- The fixed core of a flooded thruster motor: carries the stator and both shaft bearings.
- Datum: the mounting face; distances run toward the propeller.
- Mount: flat floor, with a cone from 21.8 mm at 0 to 25.6 mm at 2 mm, then a wall at least 26.6 mm across as far as 10.5 mm. Four M3 screws on a 12 mm square enter 4.6 mm.
- Ball bearing: 4 × 11 × 4 mm, flush with the face. It takes 36 N toward the propeller.
- Plain bush: 6 mm outside, 5.5 mm deep, with its flange on the front end at 33 mm.
- Stator: 17.6 mm long from 12.9 mm, bore 8 mm with a flat 3.72 mm from the axis; 0.3 N m.
- The rotor, 26.4 mm across, ends at 11.2 mm.
- Three lead splices, 2.1 × 5 mm, need a sealed place 8.8 mm off axis, midway between two screws and 90° from the stator's flat, where the mount has a window for the leads.
- Water that passes the ball bearing must get out sideways.
- Sea water. 4,000 a year.

A rotor that turns close round the stator leaves little for runout, so flange and bearing tube are one piece, and both bearing seats are finished in one chucking. I use 316 bar: it makes no galvanic pair with stainless screws. It does not stand the sea without care: still salt water can eat into it in crevices, such as the bearing's pocket and the threads. So the motor must be rinsed in fresh water and dried after use, and not left in the sea.

The tube is 7.96 mm outside and 6 mm inside. A milled flat, 3.7 mm from the axis, sets the stator's angle and takes its torque. A 10 mm shoulder stops the stack. The ball bearing's pocket ends in a step that carries the 36 N.

The flange is 10.5 mm thick. That gives room for the splices in a 5 mm hole, which is filled with resin, and for four M3 threads 5.5 mm deep. A 2.5 mm cross hole, 7 mm behind the face, lets the water out between the two bearings.

CAD program (CadQuery, mm):

```python
"""Motor base."""

import math
import cadquery as cq

SCREW_D = 3
TAP_DRILL_D = 2.5
FLOOR_AT = 45.5
MOTOR_SCREW_PITCH = 12
RECESS_D = 9.4
BASE_D, BASE_FACE_D, BASE_FLANGE, BASE_CONE = 25.4, 21.6, 10.5, 2
TUBE_D, TUBE_SHOULDER_D, TUBE_SHOULDER, TUBE_PROUD = 8, 10, 2.35, 2.5
TUBE_FLAT = 3.7  # from the axis; it clocks the sheets and takes the torque
BASE_TAP_DEPTH, BASE_DRILL_DEPTH = 5.5, 7
LEAD_HOLE_D = 5
LEAD_HOLE_R = 8.8
DRAIN_D, DRAIN_DEPTH = 2.5, 7  # cross hole between the two bearings, behind the mounting face
BUSH_OD = 6
BEARING_D = 11
BEARING_WIDTH = 4
BEARING_RELIEF = 0.6
SHEET = 0.35
SHEET_COUNT = 49
GLUE_GAP = 0.04
SHEET_VARNISH = 0.01  # bonding varnish; the stack is made up to its length, within half a sheet
BREAK = 0.3  # lead-in chamfers
SHEET_PITCH = SHEET + SHEET_VARNISH
STACK = SHEET_PITCH * SHEET_COUNT - SHEET_VARNISH
FLANGE_AT = FLOOR_AT - BASE_FLANGE
STACK_AT = FLANGE_AT - TUBE_SHOULDER - STACK
TUBE_AT = STACK_AT - TUBE_PROUD
MOTOR_SCREWS = [(x * MOTOR_SCREW_PITCH / 2, y * MOTOR_SCREW_PITCH / 2) for x, y in ((1, 1), (-1, 1), (-1, -1), (1, -1))]


def turned(*points):
    """A solid of revolution about Z through (radius, z) corners."""
    return cq.Workplane("XZ").polyline(points).close().revolve(360, (0, 0), (0, 1))


def tapped(tap_depth, drill_depth):
    """A blind tapped hole that goes down from z = 0 and ends in a 118 degree point."""
    thread, drill = SCREW_D / 2, TAP_DRILL_D / 2
    return turned((0, 0), (thread, 0), (thread, -tap_depth), (drill, -tap_depth), (drill, -drill_depth),
                  (0, -drill_depth - drill / math.tan(math.radians(59))))


def make_motor_base():
    """Flange and bearing tube in one; the face that seats in the mount is on z = 0, and the propeller lies toward -Z."""
    seat, end = -BASE_FLANGE - TUBE_SHOULDER, TUBE_AT - FLOOR_AT
    bore, tube, pocket, relief = BUSH_OD / 2, (TUBE_D - GLUE_GAP) / 2, BEARING_D / 2, -BEARING_WIDTH - BEARING_RELIEF
    base = turned((pocket + BREAK, 0), (BASE_FACE_D / 2, 0), (BASE_D / 2, -BASE_CONE), (BASE_D / 2, BREAK - BASE_FLANGE), (BASE_D / 2 - BREAK, -BASE_FLANGE),
                  (TUBE_SHOULDER_D / 2, -BASE_FLANGE), (TUBE_SHOULDER_D / 2, seat), (tube, seat), (tube, end + BREAK), (tube - BREAK, end),
                  (bore + BREAK, end), (bore, end + BREAK), (bore, relief), (RECESS_D / 2, relief), (RECESS_D / 2, -BEARING_WIDTH), (pocket, -BEARING_WIDTH), (pocket, -BREAK))

    flat = cq.Workplane("XY", origin=(TUBE_FLAT, 0, end)).box(1, TUBE_D, seat - end, centered=(False, True, False))
    base = base.cut(flat)

    screw_hole = tapped(BASE_TAP_DEPTH, BASE_DRILL_DEPTH)
    for x, y in MOTOR_SCREWS:
        base = base.cut(screw_hole.translate((x, y, 0)))

    # the three sleeved splices lie in this hole, under resin
    lead_hole = cq.Workplane("XY").center(0, LEAD_HOLE_R).circle(LEAD_HOLE_D / 2).extrude(-BASE_FLANGE)
    # water that has passed the ball bearing leaves here for the propeller's suction
    drain = cq.Workplane("YZ", origin=(0, 0, -DRAIN_DEPTH)).circle(DRAIN_D / 2).extrude(BASE_D)
    return base.cut(lead_hole).cut(drain)


result = make_motor_base()
```
